Housing of a three-jaw air gripper: 8 bar, 5 to 60 °C, 500 a year. Heights count from the base, angles from jaw 1.

- Robot: M6 screws at radius 45, 60/180/300°; 5 mm dowels at 90/270°
- Piston: 76 mm bore, rim top 19 to 29 mm high; 24 mm rod, O-ring 23.5 × 2; 40 mm stop washer, top reaching 21.5; 4 mm guide pin at radius 28, 180°, reaching 43.5
- End cap: 76.9 mm, O-ring 73 × 2, on a 78 × 2.5 circlip, underside at 2
- Jaws, 0/120/240°: feet 21.92 × 6.93, underside at 48.5; 1,350 N, 58.5 N m each
- Levers: 8 mm wide, 13 mm arms, pins 6.35 × 19.05 at radius 22.5, height 38.5; 1,540 N each, triple at worst
- Pin inserts: 7.94 wide, 6 mm legs 15.5 to each side
- Cover at 55.5: M6 screws at radius 42, 24° beside jaws, and radius 20 between
- 4 mm switches at ±42°; two G1/8 ports

The body is a pressure vessel, a slideway and a bearing block in one, so light metal with a hard skin suits it: 6061-T6, hard anodised. It is sawn from a profile that already has the undercut switch grooves, then turned, milled and bored.

- The outside is 100 mm. Between the 78 mm air relief and a switch groove 2.4 mm remains, which sees 0.8 × 39/2.4 = 13 MPa.
- A 40 mm boss hangs from the roof at 30 mm down to 21.5 mm. It guides the rod, holds its seal and stops the washer.
- Lever pockets leave 1.5 mm over the cylinder. Across 8.6 mm that gives 13 MPa at 8 bar.
- Each pin lies in a half-round cradle. 1,540 N on 56 mm² is 27 MPa, or 82 MPa if one jaw takes all. The cradle runs on to one side, so the pin can be laid in from above.
- The lower air passage ends in a 78 mm relief, clear of both seals, and a cone leads the piston seal into the bore.

CAD program (CadQuery, mm):

```python
"""Body."""

from math import cos, radians, sin, tan
import cadquery as cq

JAW_ANGLES = (0, 120, 240)
MOUNT_ANGLES = (60, 180, 300)
EDGE = 0.3
LEAD_IN = 0.5
RAMP_W, RAMP_H = 0.5, 0.9  # the 30 degree lead-in on each edge that a seal passes
BLEND_R = 2.3
DRILL_POINT = 140
BODY_D = 100
BODY_H = 55.5
GUIDE_W, GUIDE_H = 22, 7
GUIDE_Z = BODY_H - GUIDE_H
MOUNT_R, MOUNT_D, MOUNT_MOUTH = 45, 6.4, 6.8  # three M6 screws on a 90 mm circle
RECESS_W, RECESS_DEPTH = 12, 5.5
DOWEL_ANGLES, DOWEL_D, DOWEL_DEPTH = (90, 270), 5, 10  # for ISO 8734 dowels of 5 mm
SENSOR_ANGLES = (42, -42)
SENSOR_DEPTH, SENSOR_D, SENSOR_NECK = 8.6, 4.2, 3.2  # C-slot for 4 mm round magnetic switches
SENSOR_MOUTH_W, SENSOR_MOUTH_DEPTH, SENSOR_LIP_R = 6.2, 3.5, 0.4
SENSOR_R = BODY_D / 2 - SENSOR_DEPTH + SENSOR_D / 2
BORE_D, ROOF_Z = 76, 30
ROD_D = 24
BOSS_D, BOSS_Z = 40, 21.5  # guides the rod and carries its seal
CORD_GROOVE_W = 2.65
ROD_GROOVE_D = 27.3
ROD_GROOVE_Z = 25.2
MOUTH_D, CAP_BORE_D, CAP_STOP_Z = 78, 77, 5.5  # the ramp from mouth to seat stops the cap's flange
RELIEF_Z, RELIEF_H = 9.7, 3.2  # as wide as the mouth: the lower passage ends here, clear of both seals
CONE_Z, CONE_H = RELIEF_Z + RELIEF_H, 1.7  # leads the piston seal in
RING_GROOVE_D, RING_GROOVE_W, RING_Z = 81, 2.65, 2  # DIN 472 groove for a 78 mm bore; its rim is lower than the standard's
PORTS = {"open": (165, RELIEF_Z + RELIEF_H / 2), "close": (195, ROOF_Z)}  # angle and height
PORT_D = 9.728
PORT_DEPTH = 7
PORT_CORE_D, PORT_CORE_DEPTH = 8.8, 8.5
PORT_FACE_D, PORT_FACE_R = 15, 49.3
PASSAGE_D, PASSAGE_END_R = 3, 34
PIVOT_R, PIVOT_Z = 22.5, 38.5
PIN_D = 6.35
SEAT_D = PIN_D + 0.01
POCKET_W = 8.6
POCKET_START_R, POCKET_END_R, POCKET_Z = 2, 37, 31.5
WELL_END_R, WELL_Z, WELL_CORNER = 18.8, 29, 2.8  # room for the inner tip as it slides under the rod's head
CROSS_W, CROSS_SPAN = 8, 31  # the inserts' slot down to the pin's axis, between the centres of its ends
CHANNEL_W, CHANNEL_END = 6.6, 24  # the pin's round cradle runs on to one side, where the pin is laid in
LEG_HOLE_D, LEG_HOLE_Z = 6.1, 33  # at both ends of the inserts' slot
OUTER_SCREW_R, OUTER_SCREW_ANGLE, INNER_SCREW_R = 42, 24, 20
M6 = 6
M6_CORE = 5
M6_MOUTH = 6.6
SCREW_THREAD_DEPTH, SCREW_CORE_DEPTH = 12.5, 15.5
MAGNET_R = 28
GUIDE_PIN_ANGLE = 180
GUIDE_HOLE_D, GUIDE_HOLE_DEPTH = 4.3, 15.5


def polar(radius, angle):
    return radius * cos(radians(angle)), radius * sin(radians(angle))


def turned(tool, angles):
    """Copies of a tool, turned about the Z axis."""
    copies = []
    for a in angles:
        copies += tool.rotate((0, 0, 0), (0, 0, 1), a).vals()
    return cq.Workplane().newObject(copies)


def point_height(d):
    return d / 2 / tan(radians(DRILL_POINT / 2))


def drilled(*steps, mouth=0.0):
    """A hole from z = 0 downward: (diameter, depth) of each step, a 90 degree mouth, and the drill's point."""
    outline, top = [(0, 0)], 0
    if mouth:
        outline.append((mouth / 2, 0))
        top = (mouth - steps[0][0]) / 2
    for d, depth in steps:
        outline += [(d / 2, -top), (d / 2, -depth)]
        top = depth
    outline.append((0, -top - point_height(steps[-1][0])))
    return cq.Workplane("XZ").polyline(outline).close().revolve(360, (0, 0), (0, 1))


def slot_with_lead_in(length, width, depth):
    """A round-ended slot along X, from z = 0 downward, with a chamfered mouth."""
    lead_in = cq.Workplane().slot2D(length + 2 * EDGE, width + 2 * EDGE).extrude(-EDGE, taper=45)
    return cq.Workplane().slot2D(length, width).extrude(-depth).union(lead_in)


def pin_seat(start, end):
    """The round seat of a pivot pin, along X, between the centres of its ball ends."""
    radius = SEAT_D / 2
    dx, dy = polar(radius, 45)
    return (
        cq.Workplane()
        .moveTo(start - radius, 0)
        .threePointArc((start - dx, dy), (start, radius))
        .lineTo(end, radius)
        .threePointArc((end + dx, dy), (end + radius, 0))
        .close()
        .revolve(360, (0, 0), (1, 0))
    )


SCREW_PLACES = [polar(OUTER_SCREW_R, a + side * OUTER_SCREW_ANGLE) for a in JAW_ANGLES for side in (-1, 1)]
SCREW_PLACES += [polar(INNER_SCREW_R, a) for a in MOUNT_ANGLES]
MOUNT_PLACES = [polar(MOUNT_R, a) for a in MOUNT_ANGLES]
DOWEL_PLACES = [polar(MOUNT_R, a) for a in DOWEL_ANGLES]
GUIDE_PIN_PLACE = polar(MAGNET_R, GUIDE_PIN_ANGLE)


def sensor_groove():
    """A C-slot that opens toward +X, past the wall."""
    floor = BODY_D / 2 - SENSOR_MOUTH_DEPTH
    neck = cq.Workplane().center(SENSOR_R + SENSOR_DEPTH / 2, 0).rect(SENSOR_DEPTH, SENSOR_NECK).extrude(BODY_H)
    opening = cq.Workplane().center(BODY_D / 2, 0).rect(2 * SENSOR_MOUTH_DEPTH, SENSOR_MOUTH_W).extrude(BODY_H)
    return (
        cq.Workplane()
        .center(SENSOR_R, 0)
        .circle(SENSOR_D / 2)
        .extrude(BODY_H)
        .union(neck)
        .union(opening)
        .edges("|Z")
        .edges(cq.selectors.BoxSelector(
            (SENSOR_R + 0.1, -SENSOR_MOUTH_W, 0), (floor + 0.1, SENSOR_MOUTH_W, BODY_H)))
        .fillet(SENSOR_LIP_R)
    )


r, rod, bore, mouth, seat = BODY_D / 2, ROD_D / 2, BORE_D / 2, MOUTH_D / 2, CAP_BORE_D / 2
ring_top, seal_top = RING_Z + RING_GROOVE_W, ROD_GROOVE_Z + CORD_GROOVE_W

# Barrel, with rod hole, rod seal groove, cylinder bore, relief, cap seat and ring groove
section = [
    (mouth + RAMP_W, 0), (r - EDGE, 0), (r, EDGE), (r, BODY_H - EDGE), (r - EDGE, BODY_H), (rod, BODY_H),
    (rod, seal_top), (ROD_GROOVE_D / 2, seal_top), (ROD_GROOVE_D / 2, ROD_GROOVE_Z), (rod, ROD_GROOVE_Z),
    (rod, BOSS_Z + EDGE), (rod + EDGE, BOSS_Z), (BOSS_D / 2, BOSS_Z), (BOSS_D / 2, ROOF_Z), (bore, ROOF_Z),
    (bore, CONE_Z + CONE_H), (mouth, CONE_Z), (mouth, RELIEF_Z), (seat, RELIEF_Z - LEAD_IN),
    (seat, CAP_STOP_Z + RAMP_H), (mouth, CAP_STOP_Z), (mouth, ring_top + EDGE), (mouth + EDGE, ring_top),
    (RING_GROOVE_D / 2, ring_top), (RING_GROOVE_D / 2, RING_Z), (mouth, RING_Z), (mouth, RAMP_H),
]
boss_root = cq.selectors.BoxSelector(
    (-BOSS_D / 2 - 1, -BOSS_D / 2 - 1, ROOF_Z - 1), (BOSS_D / 2 + 1, BOSS_D / 2 + 1, ROOF_Z + 1), boundingbox=True)
body = (
    cq.Workplane("XZ")
    .polyline(section)
    .close()
    .revolve(360, (0, 0), (0, 1))
    .edges(boss_root)
    .fillet(BLEND_R)
)

# Jaw guides, with a lead-in along their top edges
half = GUIDE_W / 2
guide = (
    cq.Workplane("YZ")
    .polyline([(-half, GUIDE_Z), (half, GUIDE_Z), (half, BODY_H - EDGE), (half + EDGE, BODY_H),
               (-half - EDGE, BODY_H), (-half, BODY_H - EDGE)])
    .close()
    .extrude(r + 1)
)
body = body.cut(turned(guide, JAW_ANGLES))

# Lever pockets and their wells
pocket = slot_with_lead_in(POCKET_END_R - POCKET_START_R, POCKET_W, GUIDE_Z - POCKET_Z)
pocket = pocket.translate(((POCKET_START_R + POCKET_END_R) / 2, 0, GUIDE_Z))
body = body.cut(turned(pocket, JAW_ANGLES))
well = (
    cq.Workplane(origin=(WELL_END_R / 2, 0, WELL_Z))
    .rect(WELL_END_R, POCKET_W)
    .extrude(POCKET_Z - WELL_Z)
    .edges("|Z")
    .fillet(WELL_CORNER)
)
body = body.cut(turned(well, JAW_ANGLES))

# Across each pocket: the inserts' slot and the holes for their legs
cross_slot = (
    slot_with_lead_in(CROSS_SPAN + CROSS_W, CROSS_W, BODY_H - PIVOT_Z)
    .rotate((0, 0, 0), (0, 0, 1), 90)
    .translate((PIVOT_R, 0, BODY_H))
)
body = body.cut(turned(cross_slot, JAW_ANGLES))
leg_holes = (
    cq.Workplane(origin=(0, 0, LEG_HOLE_Z))
    .pushPoints([(PIVOT_R, side * CROSS_SPAN / 2) for side in (-1, 1)])
    .circle(LEG_HOLE_D / 2)
    .extrude(PIVOT_Z - LEG_HOLE_Z)
)
body = body.cut(turned(leg_holes, JAW_ANGLES))

# The pin's channel and cradle
channel = (
    cq.Workplane(origin=(PIVOT_R, CHANNEL_END / 2, PIVOT_Z))
    .slot2D(CHANNEL_END + CHANNEL_W, CHANNEL_W, 90)
    .extrude(BODY_H - PIVOT_Z)
)
body = body.cut(turned(channel, JAW_ANGLES))
cradle = (
    pin_seat(-CROSS_SPAN / 2, CHANNEL_END)
    .rotate((0, 0, 0), (0, 0, 1), 90)
    .translate((PIVOT_R, 0, PIVOT_Z))
)
body = body.cut(turned(cradle, JAW_ANGLES))

# Recesses and holes for the mounting screws
recess = (
    cq.Workplane(origin=(MOUNT_R + RECESS_W / 2, 0, BODY_H))
    .slot2D(2 * RECESS_W, RECESS_W)
    .extrude(-RECESS_DEPTH)
)
body = body.cut(turned(recess, MOUNT_ANGLES))
body = (
    body.copyWorkplane(cq.Workplane("XY", origin=(0, 0, BODY_H - RECESS_DEPTH)))
    .pushPoints(MOUNT_PLACES)
    .cskHole(MOUNT_D, MOUNT_MOUTH, 90)
)

# Sensor grooves
body = body.cut(turned(sensor_groove(), SENSOR_ANGLES))

# Threads for the cover screws
screw_hole = drilled((M6, SCREW_THREAD_DEPTH), (M6_CORE, SCREW_CORE_DEPTH), mouth=M6_MOUTH)
for x, y in SCREW_PLACES:
    body = body.cut(screw_hole.translate((x, y, BODY_H)))

# Dowel holes in the base, and the guide pin's hole in the roof
dowel_hole = drilled((DOWEL_D, DOWEL_DEPTH), (DOWEL_D - 0.2, DOWEL_DEPTH + 1), mouth=DOWEL_D + 2 * LEAD_IN)
dowel_hole = dowel_hole.rotate((0, 0, 0), (1, 0, 0), 180)
for x, y in DOWEL_PLACES:
    body = body.cut(dowel_hole.translate((x, y, 0)))
guide_hole = drilled((GUIDE_HOLE_D, GUIDE_HOLE_DEPTH), mouth=GUIDE_HOLE_D + 2 * LEAD_IN)
guide_hole = guide_hole.rotate((0, 0, 0), (1, 0, 0), 180)
body = body.cut(guide_hole.translate((*GUIDE_PIN_PLACE, ROOF_Z)))

# Air ports
port_face = cq.Workplane().circle(PORT_FACE_D / 2).extrude(r - PORT_FACE_R + 1)
passage = drilled((PASSAGE_D, PORT_FACE_R - PASSAGE_END_R))
port = (
    drilled((PORT_D, PORT_DEPTH), (PORT_CORE_D, PORT_CORE_DEPTH))
    .union(passage)
    .union(port_face)
    .rotate((0, 0, 0), (0, 1, 0), 90)
)
for angle, z in PORTS.values():
    body = body.cut(turned(port.translate((PORT_FACE_R, 0, z)), [angle]))

result = body
```
